A servo motor is bolted to its machine by this end shield, which also carries the front shaft bearing. All depths run rearwards from the mounting face. The machine has an 80 mm pilot bore, for a j6 pilot 2.7 mm high, and four M6 threads on a 100 mm circle. The bearing is 17 × 47 × 14 mm, starts at 10 mm and must be fixed both ways; a 7 mm wide, 47 mm lip seal may later be fitted in front of it. The motor's tubular body meets the flange at 10 mm, with a 78.5 mm bore and four M4 threads on a 94.4 mm circle at 60, 150, 240 and 330 degrees, counted anticlockwise as seen from behind, the bolts lying at 45. The winding begins at 28 mm. The bearing takes 647 N radially and a steady 60 N forwards, and the flange runs about 60 K above room temperature. The yearly need is 10,000.

With 10,000 a year and many pockets, a pressure die casting suits. A deep ring between pilot and hub is cored out to a 2.5 mm web, and the rim is cored from behind to 3.5 mm, while the bolt ears keep the full 10 mm.

Pilot, mounting face and bearing seat are turned in one chucking, so the shaft runs true to the machine. The pilot's lower limit is 0.002 mm under j6, to suit the lathe.

The bearing enters from the front, and a circlip in a 49.5 mm groove holds it against the rear shoulder, with 0.2 mm left for a shim. The seat is 0.02 mm tight, but 60 K opens it by about 0.03 mm, so a groove in it takes an O-ring that stops creep. In front of the circlip, 6.25 mm of straight bore remains for the seal.

Notches 5.7 mm deep sink the M4 heads 1.7 mm below the mounting face.

CAD program (FreeCAD, mm):

```python
"""Front flange."""

import FreeCAD as App
import Part
from FreeCAD import Vector
from math import cos, radians, sin, sqrt, tan

STOCK = 0.5  # machining stock on the die castings
LEAD, EDGE = 0.5, 0.3  # lead-in chamfer, broken edge
FLANGE, FLANGE_T, FLANGE_R = 89.4, 10, 7
BOLT_CIRCLE, BOLT_HOLE = 100, 7
PILOT_D, PILOT_H, PILOT_BORE = 80, 2.7, 73
HUB_D, HUB_MOUTH, MOUTH_DEPTH = 53.2, 47.8, 1  # the rest of the bore seats a DIN 3760 seal of 17 x 47 x 7
POCKET_DEPTH, WEB_T = 12.5, 2.5
PAD_Z, PAD_ANGLE, PAD_STEP_D, PAD_STEP_Z = 2, 32, 57, 1
EJECTOR_D, EJECTOR_CIRCLE, EJECTOR_ANGLE = 5.2, 65, 9
NOTCH_R, NOTCH_DEPTH, NOTCH_SLOPE = 4.2, 5.7, 50
FRONT_BEARING, FRONT_BEARING_Z = (17, 47, 14), 10  # 6303: bore, outside, width; the optional shaft seal goes in front of it
CLIP_GROOVE = 49.5
CLIP_SLOT = 1.85
CLIP_T = 1.75
FRONT_HUB_D, FRONT_HUB_HOLE = 54.6, 41
CORING_D, CORING_FLOOR, CORED_HOLE, CORING_POCKET = 85, 3.5, 6.6, (42, 20.5, 27)  # the rim is cored from behind, under the housing's wall
SHIM = (37, 46.8, 0.2)  # DIN 988, chosen so that the circlip holds the bearing without end play
SHAFT_SHOULDER = FRONT_BEARING_Z + FRONT_BEARING[2]
FRONT_SHOULDER, FRONT_CREEP_Z = SHAFT_SHOULDER + SHIM[2], FRONT_BEARING_Z + FRONT_BEARING[2] / 2
CLIP_FLANK = FRONT_BEARING_Z - CLIP_T  # the groove's front flank, on which the circlip bears
FRONT_HUB_END = FRONT_SHOULDER + WEB_T
TIE_CIRCLE = 94.4
TIE_HOLE = 4.5
FRONT_TIES = (60, 150, 240, 330)
FRONT_BORE = 78.5
SPIGOT_L, SPIGOT_PLAY = 5, 0.04
CORD_GAP = 1.25
CORD_SLOT = 2
CORD_AT = 2.2
HOUSING_FIT = 0.02

ORIGIN, AXIS = Vector(0, 0, 0), Vector(0, 0, 1)


def polar(radius, angle):
    return radius * cos(radians(angle)), radius * sin(radians(angle))


def outline(corners, inset=0):
    """A wire through corners (x, y), or (x, y, radius) where they are rounded; a convex one can be inset."""
    points = [Vector(corner[0], corner[1], 0) for corner in corners]
    path = []
    for k, (x, y, *radius) in enumerate(corners):
        corner = points[k]
        back = (points[k - 1] - corner).normalize()
        ahead = (points[(k + 1) % len(points)] - corner).normalize()
        if inset:
            corner = corner + (back + ahead) * (inset / back.cross(ahead).Length)
        if radius:
            r, half = radius[0] - inset, back.getAngle(ahead) / 2
            middle = corner + (back + ahead).normalize() * (r / sin(half) - r)
            path.append((corner + back * (r / tan(half)), middle, corner + ahead * (r / tan(half))))
        else:
            path.append((corner,))
    edges = []
    for k, stop in enumerate(path):
        edges.append(Part.LineSegment(path[k - 1][-1], stop[0]).toShape())
        if len(stop) == 3:
            edges.append(Part.Arc(*stop).toShape())
    return Part.Wire(edges)


def section(corners):
    """Half the section of a round piece, through (radius, z)."""
    return Part.Face(outline(corners)).rotated(ORIGIN, Vector(1, 0, 0), 90)


def sector(inner, outer, span, corner, inset=0):
    """Part of a ring, about +x, with rounded corners."""
    side = Vector(*polar(1, span / 2), 0)
    across = Vector(side.y, -side.x, 0)
    r = corner - inset
    upper = []
    for radius, way in ((inner, 1), (outer, -1)):
        centre = side * sqrt((radius + way * corner) ** 2 - corner**2) + across * corner
        out = Vector(centre).normalize() * (-way)
        upper.append((centre + out * r, centre + (out - across).normalize() * r, centre - across * r))
    lower = [[Vector(p.x, -p.y, 0) for p in points] for points in upper]
    return Part.Wire([curve.toShape() for curve in (
        Part.Arc(*upper[0]),
        Part.LineSegment(upper[0][2], upper[1][2]),
        Part.Arc(upper[1][2], upper[1][1], upper[1][0]),
        Part.Arc(upper[1][0], Vector(outer - inset, 0, 0), lower[1][0]),
        Part.Arc(*lower[1]),
        Part.LineSegment(lower[1][2], lower[0][2]),
        Part.Arc(lower[0][2], lower[0][1], lower[0][0]),
        Part.Arc(lower[0][0], Vector(inner + inset, 0, 0), upper[0][0]),
    )])


def drafted(plan, start, end, angle):
    """A prism from z = start to z = end, whose sides lean in by the draft angle; plan gives its wire for an inset."""
    inset = abs(end - start) * tan(radians(angle))
    return Part.makeLoft([plan(0).translated(Vector(0, 0, start)), plan(inset).translated(Vector(0, 0, end))], True, True)


def around(shape, start=0):
    """Four copies of a shape, spaced evenly about the z axis."""
    return [shape.rotated(ORIGIN, AXIS, start + 90 * k) for k in range(4)]


def spigot_profile(bore, face, way):
    """The turned spigot of an end shield with its O-ring groove, from the joint face to its tip."""
    r, floor = (bore - SPIGOT_PLAY) / 2, bore / 2 - CORD_GAP
    near, far = CORD_AT - CORD_SLOT / 2, CORD_AT + CORD_SLOT / 2
    return [(x, face + way * z) for x, z in ((r, 0), (r, near), (floor, near), (floor, far), (r, far), (r, SPIGOT_L - LEAD), (r - LEAD, SPIGOT_L))]


FRONT_TIE_AT = [polar(TIE_CIRCLE / 2, angle) for angle in FRONT_TIES]
BOLT_AT = [polar(BOLT_CIRCLE / 2, 45 + 90 * k) for k in range(4)]


def front_flange_casting():
    """The flange as it leaves the die, with stock on its faces, pilot, spigot and bores."""
    pilot, ring, hub = PILOT_D / 2 + STOCK, PILOT_BORE / 2, HUB_D / 2
    spigot, web = FRONT_BORE / 2 + STOCK, POCKET_DEPTH + WEB_T
    seat, hole = FRONT_BEARING[1] / 2 - STOCK, FRONT_HUB_HOLE / 2
    nose, back = -PILOT_H - STOCK, FLANGE_T + STOCK
    x, y = FRONT_TIE_AT[0]
    edge = FLANGE / 2 + 2
    heel = y - NOTCH_R / tan(radians(90 - NOTCH_SLOPE) / 2)

    square = [(i * FLANGE / 2, j * FLANGE / 2, FLANGE_R) for i, j in ((1, -1), (1, 1), (-1, 1), (-1, -1))]
    casting = drafted(lambda inset: outline(square, inset), back, -STOCK, 1)
    # pilot ring in front; spigot, web and bearing hub behind
    casting = casting.fuse(section([
        (0, nose), (pilot - 0.2, nose), (pilot, -STOCK, 0.8), (pilot + 1.5, -STOCK), (spigot, FLANGE_T), (spigot - 0.2, web),
        (FRONT_HUB_D / 2 + 0.4, web, 0.8), (FRONT_HUB_D / 2, FRONT_HUB_END, 1), (0, FRONT_HUB_END)]).revolve(ORIGIN, AXIS, 360)).removeSplitter()
    # the cored bores, and the deep ring between pilot and hub, which four pads divide into pockets
    casting = casting.cut(section([
        (0, nose), (ring + 0.05, nose), (ring - 0.2, PAD_Z, 0.6), (hub + 0.3, PAD_Z), (hub - 0.1, -STOCK), (seat + 0.3, -STOCK),
        (seat - 0.3, FRONT_SHOULDER - STOCK, 0.8), (hole + 0.15, FRONT_SHOULDER - STOCK), (hole, FRONT_HUB_END),
        (0, FRONT_HUB_END)]).revolve(ORIGIN, AXIS, 360))
    pocket = drafted(lambda inset: sector(hub + 0.3, ring - 0.15, 90 - PAD_ANGLE - 1, 1.8, inset), PAD_Z - 0.7, POCKET_DEPTH, 4)
    pocket = pocket.makeFillet(1, [e for e in pocket.Edges if e.CenterOfMass.z > POCKET_DEPTH - 0.01])
    casting = casting.cut(around(pocket))

    # each pad has a step at the hub, and is cored from behind
    half, step_h = (PAD_ANGLE - 1.5) / 2, PAD_Z - PAD_STEP_Z
    wedge = [polar(hub - 1, 180 - half), polar(PAD_STEP_D, 180 - half), polar(PAD_STEP_D, 180 + half), polar(hub - 1, 180 + half)]
    step = Part.makeCone(PAD_STEP_D / 2 - step_h * tan(radians(15)), PAD_STEP_D / 2, step_h, Vector(0, 0, PAD_STEP_Z))
    step = step.common(drafted(lambda inset: outline(wedge, inset), PAD_Z, PAD_STEP_Z, 15))
    casting = casting.fuse(around(step, 45)).removeSplitter()
    core = drafted(lambda inset: sector(FRONT_HUB_D / 2 + 1.4, ring - 0.8, PAD_ANGLE - 8, 1.6, inset), web, PAD_Z + WEB_T, 3)
    casting = casting.cut(around(core, 45))

    casting = casting.cut([
        Part.makeCone(EJECTOR_D / 2 + 0.1, EJECTOR_D / 2 - 0.1, 0.4, Vector(*polar(EJECTOR_CIRCLE / 2, 45 + 90 * k + side * EJECTOR_ANGLE), PAD_Z - 0.2))
        for k in range(4) for side in (1, -1)])  # ejector marks
    casting = casting.cut(section([
        (spigot, back), (spigot + 0.35, CORING_FLOOR, 0.8), (CORING_D / 2 - 0.35, CORING_FLOOR, 0.8),
        (CORING_D / 2, back)]).revolve(ORIGIN, AXIS, 360))
    casting = casting.cut([Part.makeCone(CORED_HOLE / 2, CORED_HOLE / 2 - 0.56, FLANGE_T + 2 * STOCK, Vector(*at, -STOCK)) for at in BOLT_AT])

    # pockets beside the ears, and notches for the screw heads
    far, low, high = CORING_POCKET
    heels = [(sqrt((CORING_D / 2 - 1.4) ** 2 - at**2), at, 0.6) for at in (high, low)]
    ear = [(far, low, 1.5), (far, high, 1.5), *heels]
    casting = casting.cut(around(drafted(lambda inset: outline(ear, inset), back, CORING_FLOOR + 0.5, 3)))
    notch = [(x + NOTCH_R, edge), (x + NOTCH_R - (edge - heel) / tan(radians(NOTCH_SLOPE)), edge), (x + NOTCH_R, heel, NOTCH_R)]
    casting = casting.cut(around(drafted(lambda inset: outline(notch, inset), -STOCK, NOTCH_DEPTH, 3)))
    return casting.removeSplitter()


FLANGE_REACH = FLANGE / sqrt(2)
PILOT_PROFILE = [(PILOT_BORE / 2 - 1, -PILOT_H), (PILOT_D / 2 - LEAD, -PILOT_H), (PILOT_D / 2, LEAD - PILOT_H), (PILOT_D / 2, 0), (FLANGE_REACH, 0)]
FRONT_SEAT = (FRONT_BEARING[1] - HOUSING_FIT) / 2  # the outer ring is tight; when the hot flange lets go, an O-ring keeps it from creeping round
FRONT_BORE_PROFILE = [(HUB_MOUTH / 2 + EDGE, 0), (HUB_MOUTH / 2, EDGE), (HUB_MOUTH / 2, MOUTH_DEPTH), (FRONT_SEAT, MOUTH_DEPTH + 1),
                      (FRONT_SEAT, FRONT_SHOULDER), (FRONT_HUB_HOLE / 2 - 1, FRONT_SHOULDER)]
FRONT_SPIGOT = spigot_profile(FRONT_BORE, FLANGE_T, 1)

flange = front_flange_casting()
# mounting face, pilot, hub face and bearing seat are turned in one chucking
flange = flange.cut(section([*PILOT_PROFILE, (FLANGE_REACH, -5), (PILOT_PROFILE[0][0], -5)]).revolve(ORIGIN, AXIS, 360))
flange = flange.cut(section([(0, -1), (HUB_D / 2 + 1, -1), (HUB_D / 2 + 1, 0), *FRONT_BORE_PROFILE, (0, FRONT_SHOULDER)]).revolve(ORIGIN, AXIS, 360))
flange = flange.cut(Part.makeCylinder(CLIP_GROOVE / 2, CLIP_SLOT, Vector(0, 0, CLIP_FLANK)))
flange = flange.cut(Part.makeCylinder(FRONT_BEARING[1] / 2 + CORD_GAP, CORD_SLOT, Vector(0, 0, FRONT_CREEP_Z - CORD_SLOT / 2)))
flange = flange.cut(section([(FLANGE_REACH, FLANGE_T), *FRONT_SPIGOT, (FRONT_SPIGOT[-1][0], 20), (FLANGE_REACH, 20)]).revolve(ORIGIN, AXIS, 360))
flange = flange.cut([Part.makeCylinder(BOLT_HOLE / 2, 40, Vector(*at, -10)) for at in BOLT_AT])
flange = flange.cut([Part.makeCylinder(TIE_HOLE / 2, 40, Vector(*at, -10)) for at in FRONT_TIE_AT])

result = flange.removeSplitter()
Part.show(result)
```
